On the side of a 100 mm square servo motor, a box carries the two M23 receptacles and leads twelve wires into the motor. The motor's milled seat is the datum, with x toward the motor's rear. It has M3 threads at (0, ±12.5) and (27, 0), and a lead opening from x = 5 to 17.5 and y to ±19. A rubber gasket, 1.5 mm thick, lies on the seat from x = -4.8 to 20.5 and y to ±23.8, with 6.5 mm holes round the two threads at x = 0. It wants 20% squeeze. The receptacles face rearward. Their flanges are 28 and 25 mm square, each with four M2.5 screws, on 22.6 and 19.8 mm squares, and their tails are 18.6 mm across. The box may stand out 50 mm at most and be no taller than the motor. It must be earthed through its own metal and keep out splashes. 5,000 a year.

Two flanges of 28 and 25 mm side by side set the size: the box is 60.6 mm tall and its roof stands 40.7 mm from the seat. I die-cast it in A380, with a side core for each 20.5 mm port, and mill the rear face and the feet.

Two feet round the long screws and an ear at the third stand 1.2 mm proud of the gasket face. They meet bare metal on the motor, so they set the gasket's squeeze and earth the box at once. The paint is masked there, and on the rear face, where the power receptacle's shell, bonded to its earth contact, earths the box a second time and the signal receptacle's shell takes its earth from the box.

The roof is 3 mm thick. The rear wall is 4.5 mm, and a rib between the ports thickens it to 6 mm, so the inner M2.5 holes end blind and can't leak. The outer ones run into the solid side walls. Ribs inside carry the two long screws down from counterbores in the roof. Slots in the underside core out the thick ends.

CAD program (build123d, mm):

```python
"""Connector box. x and y are those of the motor's seat, z points away from the motor, and z = 0 is the gasket face, 1.2 mm above the seat."""

from functools import cache
from math import radians, tan
from build123d import *

FRAME = 100
STOCK = 0.5  # under the feet and the ear, for milling; the rear face has BOX_STOCK
CORE_DRAFT = 2
BOX_SCREW_Y = 12.5
BOX_FRONT, BOX_REAR, BOX_HALF, BOX_H = -4, 20.5, 30.3, 39.5
BOX_CORNER, BOX_FOOT, BOX_DRAFT, BOX_EDGE_R = 6, 6.5, 1, 1
BOX_HOLE, BOX_CBORE, BOX_CBORE_L = 3.4, 5.8, 3.2
ROOM_FRONT, ROOM_REAR, ROOM_HALF, BOX_ROOF, BOX_RIB, PORT_RIB = -1, 16, 21.8, 3, 9.4, 1.5
FOOT_SLOT, FOOT_SLOT_Y, FOOT_SLOT_H = (17, 3.2), 26, 11.5
BOX_CORED_D, BOX_CORED_L, PORT_D, PORT_TAPER, PORT_END, BOX_STOCK = 4.2, 14, 20.5, 0.7, 2.5, 0.9
GASKET_FITTED = 1.2
GASKET_HALF = BOX_HALF - BOX_FOOT
FOOT_D = 6.2
EAR_SCREW_X = 27
EAR_END = 31
EAR_W = 9
EAR_TOP = 5.6
PORT_Y, PORT_Z = 15.5, 25.5
POWER, SIGNAL = (28, 22.6, 27), (25, 19.8, 20)
SHELL_THREAD = 4.5
SHELL_SCREWS = [(y + sy * pitch / 2, PORT_Z + sz * pitch / 2) for y, (_, pitch, _) in ((PORT_Y, POWER), (-PORT_Y, SIGNAL)) for sy in (1, -1) for sz in (1, -1)]
PITCH = {2.5: 0.45, 3: 0.5, 4: 0.7, 5: 0.8, 6: 1}  # ISO metric coarse
POINT = tan(radians(20)) / 2  # height of a 140 degree drill point for each mm of diameter
BASE = (Align.CENTER, Align.CENTER, Align.MIN)
OVER = Rotation(180, 0, 0)


def slope(length, angle):
    return length * tan(radians(angle))


def half_section(*points):
    """The half section of a round piece through (radius, z); a third number rounds that corner."""
    with BuildSketch(Plane.XZ) as section:
        Polygon(*[p[:2] for p in points], align=None)
        for r, z, radius in (p for p in points if len(p) == 3):
            fillet(section.vertices().sort_by_distance((r, z, 0))[0], radius)
    return section.sketch


def drill_depth(d, thread):
    """The tap drill goes on under the thread of a blind hole."""
    return round(thread + 1.6 * PITCH[d], 1)


def tap_drill(d):
    return round(d - PITCH[d], 2)


def drilled_hole(d, depth):
    """A blind hole from the origin down, with the drill's point."""
    with BuildPart() as hole:
        revolve(half_section((0, 0), (d / 2, 0), (d / 2, -depth), (0, -depth - POINT * d)), Axis.Z)
    return hole.part


def tapped_hole(d, thread):
    """A blind metric thread from the origin down."""
    with BuildPart() as hole:
        add(drilled_hole(tap_drill(d), drill_depth(d, thread)))
        with Locations(OVER):
            Cylinder(d / 2, thread, align=BASE)
    return hole.part


def cored_hole(d, depth, draft=2):
    """A cast hole from the origin down."""
    tip = d / 2 - slope(depth, draft)
    with BuildPart() as hole:
        revolve(half_section((0, 0), (d / 2, 0), (tip, -depth, 0.6), (0, -depth)), Axis.Z)
    return hole.part


def port_plane(x, y):
    return Plane((x, y, PORT_Z), x_dir=(0, 0, -1), z_dir=(1, 0, 0))


@cache
def box_room():
    """The inside of the box, with a rib for each of the two long screws and one between the ports."""
    with BuildPart() as room:
        with BuildSketch() as outline:
            with Locations((ROOM_FRONT, 0)):
                Rectangle(ROOM_REAR - ROOM_FRONT, 2 * ROOM_HALF, align=(Align.MIN, Align.CENTER))
            with Locations((0, BOX_SCREW_Y), (0, -BOX_SCREW_Y)):
                Rectangle(BOX_RIB, BOX_RIB, mode=Mode.SUBTRACT)
            with Locations((ROOM_REAR, 0)):
                Polygon((0, -PORT_Y + 4), (-PORT_RIB, -PORT_Y + 7), (-PORT_RIB, PORT_Y - 7), (0, PORT_Y - 4), align=None, mode=Mode.SUBTRACT)
            fillet(outline.vertices(), 1.8)
        extrude(amount=BOX_H - BOX_ROOF)
        draft(room.faces().sort_by(Axis.Z)[1:-1], Plane.XY, 1.6)
        fillet(room.edges().group_by(Axis.Z)[-1], 0.6)
    return room.part


@cache
def box_port(side):
    """The hole for a receptacle; it runs on through the thick wall beside the room."""
    with BuildPart() as port:
        with Locations(port_plane(PORT_END, side * PORT_Y).location):
            Cone(PORT_D / 2 - PORT_TAPER, PORT_D / 2, BOX_REAR + BOX_STOCK - PORT_END, align=BASE)
        Box(2 * (BOX_RIB / 2 + 2), 2 * (ROOM_HALF - 2.5), FRAME, mode=Mode.SUBTRACT)
    return port.part


@cache
def box_casting():
    rear, sole = BOX_REAR + BOX_STOCK, -GASKET_FITTED - STOCK  # both are milled flat
    with BuildPart() as casting:
        with BuildSketch(Plane.XY.offset(BOX_FOOT)) as outline:
            Polygon((BOX_FRONT, BOX_CORNER - BOX_HALF), (BOX_FRONT + BOX_CORNER, -BOX_HALF), (rear, -BOX_HALF), (rear, BOX_HALF),
                    (BOX_FRONT + BOX_CORNER, BOX_HALF), (BOX_FRONT, BOX_HALF - BOX_CORNER), align=None)
            fillet(outline.vertices().filter_by_position(Axis.X, BOX_FRONT, BOX_FRONT + BOX_CORNER), 2 * BOX_EDGE_R)
        waist = outline.sketch
        extrude(amount=BOX_H - BOX_FOOT, taper=BOX_DRAFT)
        fillet([e for e in casting.edges().group_by(Axis.Z)[-1] if e.center().X < BOX_REAR], BOX_EDGE_R)
        extrude(waist, -BOX_FOOT, taper=2 * BOX_DRAFT)
        with BuildSketch(Plane.YZ):
            Polygon((GASKET_HALF, 0), (BOX_HALF + 1, BOX_FOOT + 1), (BOX_HALF + 1, BOX_H + 1), (-BOX_HALF - 1, BOX_H + 1), (-BOX_HALF - 1, BOX_FOOT + 1),
                    (-GASKET_HALF, 0), align=None)
        extrude(amount=FRAME, both=True, mode=Mode.INTERSECT)
        with BuildSketch(Plane.XY.offset(BOX_FOOT)) as ear, Locations((BOX_REAR, 0)):
            Rectangle(EAR_END - BOX_REAR, EAR_W, align=(Align.MIN, Align.CENTER))
            fillet(ear.vertices().group_by(Axis.X)[-1], EAR_W / 2 - 0.5)
        extrude(amount=sole - BOX_FOOT, taper=CORE_DRAFT)
        with Locations((0, BOX_SCREW_Y, sole), (0, -BOX_SCREW_Y, sole)):
            Cone(FOOT_D / 2 - slope(-sole, CORE_DRAFT), FOOT_D / 2, -sole, align=BASE)
        with Locations(Pos(EAR_SCREW_X, 0, sole) * OVER):
            add(cored_hole(BOX_HOLE - 0.5, EAR_TOP), mode=Mode.SUBTRACT)
        add(box_room(), mode=Mode.SUBTRACT)
        for side in (1, -1):
            add(box_port(side), mode=Mode.SUBTRACT)
            with Locations(Pos(0, side * BOX_SCREW_Y, sole) * OVER):
                add(cored_hole(BOX_CORED_D, BOX_CORED_L), mode=Mode.SUBTRACT)
            with BuildSketch(), Locations(((BOX_FRONT + BOX_REAR) / 2 + 1, side * FOOT_SLOT_Y)):
                SlotOverall(*FOOT_SLOT)
            extrude(amount=FOOT_SLOT_H, taper=CORE_DRAFT, mode=Mode.SUBTRACT)
        fillet(casting.edges().filter_by_position(Axis.Z, FOOT_SLOT_H - 0.01, FOOT_SLOT_H + 0.01).filter_by(Plane.XY), 0.6)
    return casting.part


with BuildPart() as box:
    add(box_casting())
    split(bisect_by=Plane.XY.offset(-GASKET_FITTED))
    with Locations((BOX_REAR, 0, EAR_TOP)):
        Box(EAR_END, FRAME, BOX_H, align=(Align.MIN, Align.CENTER, Align.MIN), mode=Mode.SUBTRACT)
    with Locations((EAR_SCREW_X, 0, EAR_TOP)):
        Hole(BOX_HOLE / 2)
    with Locations((0, BOX_SCREW_Y, BOX_H), (0, -BOX_SCREW_Y, BOX_H)):
        CounterBoreHole(BOX_HOLE / 2, BOX_CBORE / 2, BOX_CBORE_L)
    with Locations(*[Location((BOX_REAR, y, z), (0, 90, 0)) for y, z in SHELL_SCREWS]):
        add(tapped_hole(2.5, SHELL_THREAD), mode=Mode.SUBTRACT)

result = box.part
```
